A toy robot's left leg needs a piece of armour that wraps the shin from the front and stays on when the 650 g toy falls 0.8 m. Take the leg's seam as x = 0, outward as +x, the hip-to-ankle line as y = 0 with the front at -y, and heights from the floor. The ABS leg grows from 10 mm each side of the seam at z 46 to 17 mm at z 118, its front moves from y -8.5 to -14, and two holes 5.95 mm across open there at z 74 and 96. Knee discs stand out to x ±20 between z 89 and 120, behind y 0. The foot reaches z 37, and 36.4 at y -13, and tilts 5 degrees about z 32, and the other leg leaves 27 mm of room on the inner side. Yearly need: 100,000.

A wrap that goes on from the front must be open at the rear, and that also suits a mould that opens front to back. ABS cements well to the ABS leg and survives falls at a 1.6 mm wall.

- The flanks spread slightly toward the rear, so the guard slides over the leg and leaves the core.
- Two pegs of 5.8 mm enter the leg's holes and are cemented. They are cored to 3 mm, so that they sink the face in front of them less. Cores that ended together at y -16.4 would leave 2.6 mm to the face at z 74 and 4.1 mm at z 96. So they run on to y -17.6 and -18.6, which leaves 1.4 and 1.9 mm.
- With plain pegs only the cement, on the leg's 1.6 mm wall, would keep a fall on the guard's front from driving them in, and nothing would set their depth. So each peg has four ribs round it, 1 mm thick and 3 mm wide, that end on the leg's front: at y -10 for the peg at z 74, and for the one at z 96 along the front's slope, from y -10.3 at z 90 to y -11.7 at z 102. The leg's front is bowed, so the ribs at the pegs' sides reach up to 0.7 mm further back.
- The rear edge steps forward above z 78 and passes under and ahead of the knee discs.
- The flanks' lower edge stays above z 43, which leaves about 6 mm over the foot for its tilt. The framed shield hangs lower, to z 38.1 at y -13. That leaves 1.7 mm over the foot there, and about 0.6 mm at full tilt: it clears, with little to spare.
- The swelling on the outer flank reaches x 27.6, where nothing is in the way. The inner flank stays within 23 mm.

The knee band, the tongue and the framed shield on the front are raised relief. The band and the shield are hollowed from behind. A solid tongue would be 3.2 mm thick with the wall behind it, and solid steps on both sides of the shield about 5 mm wide and deep. These would sink, so they are cored from behind too, to a wall of 1.6 to 1.7 mm.

The part in build123d (millimetres):

```python
"""Left shin guard."""

import math
from functools import cache
from itertools import combinations
from build123d import *

WALL = 1.6  # of all shells
DRAFT, RIB_DRAFT = 1.0, 0.6
X, Y, Z = Vector(1, 0, 0), Vector(0, 1, 0), Vector(0, 0, 1)
BIG_SCREW = (2.6, 8, 4.9, 2.2)
SPIGOT, SEAT = 0.8, 2.2  # for screwed shells; this guard has no screws
GUARD_PEGS, GUARD_PEG_D = (96, 74), 5.8
PEG_CORES = (-18.6, -17.6)  # y at which the pegs' cores end
LEG_FRONT = ((-10.35, -11.75), (-10.05, -10.05))  # y of the leg's front on its seam, 6 below and 6 above each peg, with 0.05 of play
LEG_BOW = [(-6, 0.4), (-3, 0.1), (0, 0), (3, 0.15), (6, 0.7)]  # x, and how far back the leg's front lies there
SHIN = [(41, 21.2, -12, -15), (62, 19.6, -11.2, -15), (85, 17.8, -11.4, -15.6), (104, 19.4, -16.5, -21), (123, 20.4, -16.5, -21.4)]
SHIN_SIDE = [(-40, 130), (-15, 130), (-15, 117), (-8, 113), (-6, 99.6), (4, 97.6), (11, 90.6), (19, 78), (21, 61), (24, 59), (29, 49),
             (28, 46.4), (22, 43.2), (-40, 44.2)]
SHIN_TOP = [(0, 121), (5.5, 120.7), (10.5, 119.6), (15, 117.6), (13.4, 106.4), (14.6, 104.6), (17, 108), (18.4, 116), (30, 116),
            (30, 130), (0, 130)]
KNEE_BAND = [(16.2, 126), (13.2, 106.8, 1), (7, 107.6), (0, 108)]
KNEE_TONGUE = [(10.6, 109), (9.8, 98, 12), (5, 86)]
SHIELD_FRAME = [(4.8, 86.4, 1), (11.8, 66.5, 2), (6.8, 38.6, 1)]
SHIELD_STEPS = [(12.5, 68.6), (15, 64.5, 1), (9.2, 44.3)]
FRAME_Y = -20.2
CALF = (73.5, 24, 27.4)  # height of its middle, half its length, x of its crown
SHIN_FLARE = [(x, y, z) for x, y in ((18, -6), (18, 31)) for z in (40, 60)] + [(26, 31, 40), (23, 31, 60), (20.6, -6, 40)]
CALF_FACE = Plane((18.6, -7.2, 0), Z, (13, -8.6, 0))


def spot(axis, level, u, v):
    """The point (u, v) of a sketch that lies square to an axis."""
    return Vector({"x": (level, u, v), "y": (u, level, v), "z": (u, v, level)}[axis])


def polar(radius, angle, u=0, v=0):
    return u + radius * math.cos(math.radians(angle)), v + radius * math.sin(math.radians(angle))


def rectangle(u0, u1, v0, v1, radius=0):
    return [(u0, v0, radius), (u1, v0, radius), (u1, v1, radius), (u0, v1, radius)]


def flipped(points):
    return [(-p[0], *p[1:]) for p in points]


def symmetric(points):
    """Half an outline or half a block's corners, completed across the first coordinate."""
    return points + flipped([p for p in points[::-1] if p[0]])


def sewn(faces):
    solid = Solid(Shell(faces))
    return solid if solid.volume > 0 else Solid(Shell([-face for face in faces]))


def contour(outline, axis, level, inset):
    """The edges of an outline of corners (u, v) or (u, v, radius), set in by inset."""
    points = [Vector(*p[:2]) for p in outline]
    turn = math.copysign(1, sum(a.cross(b).Z for a, b in zip(points, points[1:] + points[:1])))
    corners = []
    for k, point in enumerate(points):
        into, out = (point - points[k - 1]).normalized(), (points[(k + 1) % len(points)] - point).normalized()
        point += Z.cross(into + out) * (turn * inset / (1 + into.dot(out)))
        arc = [point]
        if outline[k][2:] and outline[k][2]:
            radius = max(outline[k][2] - inset * math.copysign(1, turn * into.cross(out).Z), 0.2)
            half = math.radians(into.get_angle(out)) / 2
            leg, rise = radius * math.tan(half), radius / math.cos(half) - radius
            arc = [point - into * leg, point + (out - into).normalized() * rise, point + out * leg]
        corners.append([spot(axis, level, p.X, p.Y) for p in arc])
    edges = []
    for arc, following in zip(corners, corners[1:] + corners[:1]):
        edges += [Edge.make_three_point_arc(*arc)] if len(arc) > 1 else []
        edges.append(Edge.make_line(arc[-1], following[0]))
    return edges


def tiers(outline, axis, steps):
    """An outline extruded through steps of (level, inset): drafted walls, chamfers and crowns."""
    rings = [contour(outline, axis, *step) for step in steps]
    faces = [Face(Wire(rings[0])), Face(Wire(rings[-1]))]
    for lower, upper in zip(rings, rings[1:]):
        for a, b in zip(lower, upper):
            straight = a.geom_type == GeomType.LINE
            faces.append(Face(Wire.make_polygon([a @ 0, a @ 1, b @ 1, b @ 0])) if straight else Face.make_surface_from_curves(a, b))
    return sewn(faces)


def slab(outline, axis, start, end, draft=DRAFT, inset=0):
    """An outline extruded from start to end; it narrows by the draft, or widens if that is negative."""
    return tiers(outline, axis, [(start, inset), (end, inset + abs(end - start) * math.tan(math.radians(draft)))])


def beyond(way, level=0):
    """All that lies past a seam."""
    plane = Plane(way * level, z_dir=way)
    return Solid.make_box(900, 900, 450, Plane(plane.from_local_coords((-450, -450, 0)), plane.x_dir, way))


def sphere_middle(start, end):
    """The middle of the arc from start to end whose centre lies on the axis."""
    (r0, h0), (r1, h1) = start, end
    centre = (r0 * r0 + h0 * h0 - r1 * r1 - h1 * h1) / (2 * (h0 - h1))
    return polar(math.hypot(r0, h0 - centre), math.degrees(math.atan2(h0 - centre, r0) + math.atan2(h1 - centre, r1)) / 2, 0, centre)


def turned(profile, at=(0, 0, 0), way=Z, corner=0):
    """A profile of (radius, height) revolved about way; [middle, end] in it is an arc, and [end] a piece of a sphere.

    corner: the radius on its edges.
    """
    radial = Plane(at, z_dir=way).x_dir.rotate(Axis((0, 0, 0), way), 37)
    last = profile[-1][-1] if isinstance(profile[-1], list) else profile[-1]
    here, *path = [(0, profile[0][1])] * bool(profile[0][0]) + profile + [(0, last[1])] * bool(last[0])
    with BuildPart() as body:
        with BuildSketch(Plane(at, radial, radial.cross(way))) as section:
            with BuildLine():
                for step in [*path, here]:
                    if isinstance(step, list):
                        ThreePointArc(here, step[0] if len(step) > 1 else sphere_middle(here, step[0]), step[-1])
                        here = step[-1]
                    else:
                        Line(here, step)
                        here = step
            make_face()
            if corner:
                ways = lambda vertex: [edge.tangent_at(Vector(vertex)) for edge in section.edges() if vertex in edge.vertices()]
                fillet([vertex for vertex in section.vertices() if vertex.X > 0.1 and abs(Vector.dot(*ways(vertex))) < 0.94], corner)
        revolve(axis=Axis(at, way))
    return body.solid()


def lofted(sections):
    with BuildPart() as body:
        loft([Face(section) for section in sections])
    return body.solid()


def peg(at, way, d, length, draft=0):
    """A pin or a hole that starts with diameter d; it narrows by the draft, or widens if that is negative."""
    return turned([(d / 2, 0), (d / 2 - length * math.tan(math.radians(draft)), length)], at, way)


@cache
def facet_planes(corners, pull, foot):
    """The planes (normal, distance) that wrap the corners. With a pull they run back, drafted, to the seam at foot."""
    dot = lambda a, b: a[0] * b[0] + a[1] * b[1] + a[2] * b[2]
    unit = lambda a: tuple(c / math.sqrt(dot(a, a)) for c in a)
    feet = [tuple(c - w * (dot(p, pull) - foot) for c, w in zip(p, pull)) for p in corners] if pull else []
    points, found = sorted({*corners, *feet}), []
    for a, b, c in combinations(points, 3):
        u, v = [q - p for p, q in zip(a, b)], [q - p for p, q in zip(a, c)]
        normal = (u[1] * v[2] - u[2] * v[1], u[2] * v[0] - u[0] * v[2], u[0] * v[1] - u[1] * v[0])
        area = math.sqrt(dot(normal, normal))
        for n in (unit(normal), unit([-k for k in normal])) if area > 1e-6 else ():
            level = dot(n, a) + 1e-6
            if all(dot(n, p) < level for p in points):
                found.append((area, n))
    lean, normals = math.sin(math.radians(DRAFT)), []
    for _, n in sorted(found, reverse=True):
        if pull and -0.5 < dot(n, pull) < lean:
            n = unit([c + w * (lean - dot(n, pull)) for c, w in zip(n, pull)])
        if all(dot(n, m) < 0.9995 for m in normals):
            normals.append(n)
    return [(Vector(n), max(dot(n, p) for p in points)) for n in normals]


def facet(corners, pull=None, wall=0, foot=0):
    """A faceted block of armour through its corners. With a wall: the room inside, open at the seam; a negative one grows it."""
    planes = facet_planes(tuple(corners), pull and tuple(pull), foot)
    planes = [(n, d - wall if not pull or n.dot(pull) > -0.999 else d + (wall > 0) * 1.5) for n, d in planes]
    faces = []
    for normal, distance in planes:
        plane = Plane(normal * distance, z_dir=normal)
        polygon = [plane.origin + plane.x_dir * u + plane.y_dir * v for u, v, _ in rectangle(-600, 600, -600, 600)]
        for n, d in (p for p in planes if p[0] is not normal):
            heights, kept = [n.dot(p) - d for p in polygon], []
            for k, (p, h) in enumerate(zip(polygon, heights)):
                if h * heights[k - 1] < 0:
                    kept.append(p + (polygon[k - 1] - p) * (h / (h - heights[k - 1])))
                kept += [p] * (h <= 0)
            polygon = [p for k, p in enumerate(kept) if (p - kept[k - 1]).length > 1e-7]
        if len(polygon) > 2:
            faces.append(Face(Wire.make_polygon(polygon)))
    return sewn(faces)


def united(solids):
    return Compound(solids[0].fuse(*solids[1:]).solids()) if len(solids) > 1 else solids[0]


def less(solid, *tools):
    return Compound(solid.cut(*tools).solids())


def common(solid, other):
    return Compound(solid.intersect(other).solids())


def relief(outlines, axis, start, end, draft):
    lean = abs(end - start) / 2 * math.tan(math.radians(draft))
    return united([tiers(outline, axis, [(start, -lean), (end, lean)]) for outline in outlines])


def raised(outlines, axis, start, end, grown):
    """Reliefs that follow a face: the outlines, up to the grown body."""
    return common(relief(outlines, axis, start, end, RIB_DRAFT), grown).solids()


def sunk(outlines, axis, start, end, shrunk):
    """Recesses that follow a face: the outlines, down to the shrunk body."""
    return less(relief(outlines, axis, start, end, -RIB_DRAFT), shrunk).solids()


def eased(rows, count):
    """Rows at even steps of their first size, on curves through the given rows that never overshoot them."""
    rates = [[(q - p) / (b[0] - a[0]) for p, q in zip(a, b)] for a, b in zip(rows, rows[1:])]
    slopes = [rates[0], *([2 * p * q / (p + q) if p * q > 0 else 0 for p, q in zip(a, b)] for a, b in zip(rates, rates[1:])), rates[-1]]
    out = []
    for i in range(count):
        level = rows[0][0] + (rows[-1][0] - rows[0][0]) * i / (count - 1)
        k = sum(level > row[0] for row in rows[1:-1])
        h = rows[k + 1][0] - rows[k][0]
        t = (level - rows[k][0]) / h
        out.append([(1 + 2 * t) * (1 - t) ** 2 * a + t * (1 - t) ** 2 * h * p + t * t * (3 - 2 * t) * b + t * t * (t - 1) * h * q
                    for a, b, p, q in zip(rows[k], rows[k + 1], slopes[k], slopes[k + 1])])
    return out


def nut_boss(at, way, screw, depth):
    """The boss that a screw, driven along way, cuts into: its body, its spigot and its cored pilot hole."""
    d = screw[0]
    depth = max(min(depth, 8 * d), screw[1] - SEAT + 0.55)
    tip = [(d - 0.3, -SPIGOT), (d, -SPIGOT + 0.3), (d, 0), (d + 0.05, 0), (d + 0.06, 1)]
    return peg(at, way, 2 * d + 0.1, 60, -RIB_DRAFT), turned(tip, at,
                                                             way), turned([(d / 2 + 0.1, -SPIGOT - 0.1), (0.41 * d, -SPIGOT + 0.3),
                                                                     (0.41 * d - depth / 100, depth)], at, way)


def head_well(at, way, screw, overhang, play=0, toward=None):
    """The well in the other half that takes the screw's head: its body, what stands past the seam, and its stepped hole.

    play: more room round screw and spigot; with toward, the spigot has it that way only, in a slot.
    """
    d, _, head, _ = screw
    seat, shank = d + 0.05, d / 2 + 0.15 + play
    mouth = [(shank, 0)] if toward else [(seat + play, -1), (seat + play, SPIGOT), (shank, SPIGOT)]
    hole = turned(mouth + [(shank, SEAT), (head / 2 + 0.2, SEAT), (head / 2 + 0.8, 60)], at, -way)
    if toward:
        slot = slab(rectangle(-seat - play, seat + play, -seat, seat, d - 0.1), "z", -1, SPIGOT, 0)
        hole = united([hole, Plane(at, toward - way * toward.dot(way), -way).location * slot])
    return peg(at, -way, head + 2.8, 60, -RIB_DRAFT), peg(at, -way, head + 2.8, max(overhang, 0) + 1, -RIB_DRAFT), hole


def hollow(room, ribs, way, screw, nuts=(), wells=(), play=0):
    """Hollows the half shell in hand, leaving its ribs and the bosses (nuts) or wells of its screws.

    With play, the first well alone places the other half; the last is a slot that keeps it from turning, and those between are wide.
    """
    reach = lambda at: min(t for t in ((hit - at).dot(way) for hit, _ in room.find_intersection_points(Axis(at, way))) if t > 1.6)
    fittings, wells = [nut_boss(Vector(at), way, screw, reach(Vector(at))) for at in nuts], [Vector(at) for at in wells]
    for k, at in enumerate(wells):
        toward = wells[0] - at if play and k == len(wells) - 1 else None
        fittings.append(head_well(at, way, screw, way.dot(at), play * (k > 0), toward))
    standing = [*ribs, *(f[0] for f in fittings)]
    add(less(room, *standing) if standing else room, mode=Mode.SUBTRACT)
    if fittings:
        add([f[1] for f in fittings])
        add([f[2] for f in fittings], mode=Mode.SUBTRACT)


def shin(wall=0):
    """The shin guard's bowed front, its round corners and its two flanks, which open to the rear."""
    sections, radius = [], 3 - wall / 2
    for z, wide, corner, middle in eased(SHIN, 10):
        wide, corner, middle = wide - wall, corner + wall * 0.8, middle + wall
        right = [(wide - radius, corner - 0.35 * radius), (wide - 0.28 * radius, corner + 0.1 * radius), (wide, corner + 0.9 * radius),
                 (wide + 1.3, 45 + (wall > 0))]
        a, b, c, d, e, f, g, h = (Vector(x, y, z) for x, y in symmetric(right))
        sections.append(Wire([Edge.make_three_point_arc(h, (0, middle, z), a), Edge.make_three_point_arc(a, b, c),
                              *Wire.make_polygon([c, d, e, f], False).edges(), Edge.make_three_point_arc(f, g, h)]))
    return lofted(sections)


def calf(wall=0, face=None):
    """The swelling on the outer flank: a round rim behind a sloping face."""
    middle, half, crown = CALF
    radius = (half * half + (crown - 17) ** 2) / (2 * (crown - 17))
    rim = peg((crown - radius, 44, middle), -Y, 2 * (radius - wall + 0.6), 60, DRAFT)
    return less(common(rim, beyond(X, 16.8 - 2.8 * (wall > 0))), CALF_FACE.location * beyond(Z, -(wall if face is None else face)))


def peg_ribs(z, low, high):
    """Four ribs round a peg, which end on the leg's front: they set the peg's depth and take a blow from the front."""
    ends = ((low, z - 6), (high, z + 6))
    leg = facet([(x, y + back, level) for x, back in LEG_BOW for y, level in ends] + [(x, 0, level) for x in (-6, 6) for _, level in ends])
    reach = GUARD_PEG_D / 2 + 3
    return [less(slab(rectangle(-u, u, z - v, z + v), "y", -9, -25, -RIB_DRAFT), leg) for u, v in ((reach, 0.5), (0.5, reach))]


frame, band, middle = symmetric(SHIELD_FRAME), symmetric(KNEE_BAND), CALF[0]
steps = symmetric(SHIELD_STEPS)
with BuildPart() as guard:
    add([common(united([shin(), calf(), facet(SHIN_FLARE)]), slab(SHIN_SIDE, "x", -40, 40, 0)),
         tiers(frame, "y", [(-13, -0.5), (FRAME_Y + 0.8, -0.1), (FRAME_Y, 0.5)]),
         slab(steps, "y", -11.5, FRAME_Y + 2.6, 4)])
    add(raised([band], "y", -12, -28, shin(-3.6)))
    add(raised([symmetric(KNEE_TONGUE)], "y", -12, -26, shin(-1.6)))
    pockets = [[(21, middle + s * 1.3), (25.2, middle + s * 1.3), (21, middle + s * 13)] for s in (1, -1)]
    add([slab(frame, "y", FRAME_Y + 1.2, FRAME_Y - 1, -10, 3.2), *sunk(pockets, "y", 8, -10, calf(0, 1))], mode=Mode.SUBTRACT)
    band_room = common(slab(band, "y", -12, -32, DRAFT, WALL), shin(WALL - 3.6))
    # the tongue's room runs down to the shield's upper wall
    tongue_room = common(slab(symmetric([*KNEE_TONGUE[:2], (4.5, 84.8)]), "y", -12, -26, DRAFT, WALL), shin(0.1))
    room = united([shin(WALL), calf(WALL, WALL + 0.6), facet(SHIN_FLARE).translate(-X * WALL), band_room, tongue_room,
                   slab([p[:2] for p in frame], "y", -9, FRAME_Y + 2.6, 4, 1.3),
                   slab([p[:2] for p in steps], "y", -10, FRAME_Y + 2.6 + WALL, 4, 1.5)])
    ribs = [rib for z, ends in zip(GUARD_PEGS, LEG_FRONT) for rib in peg_ribs(z, *ends)]
    hollow(room, [*(peg((0, -8, z), -Y, GUARD_PEG_D, 20, -RIB_DRAFT) for z in GUARD_PEGS), *ribs], Y, BIG_SCREW)
    add([slab(symmetric(SHIN_TOP[:-1]), "y", -12, -35, -DRAFT),
         *(peg((0, -7, z), -Y, GUARD_PEG_D - 2.8, -7 - end, DRAFT) for z, end in zip(GUARD_PEGS, PEG_CORES))], mode=Mode.SUBTRACT)

result = guard.part
```
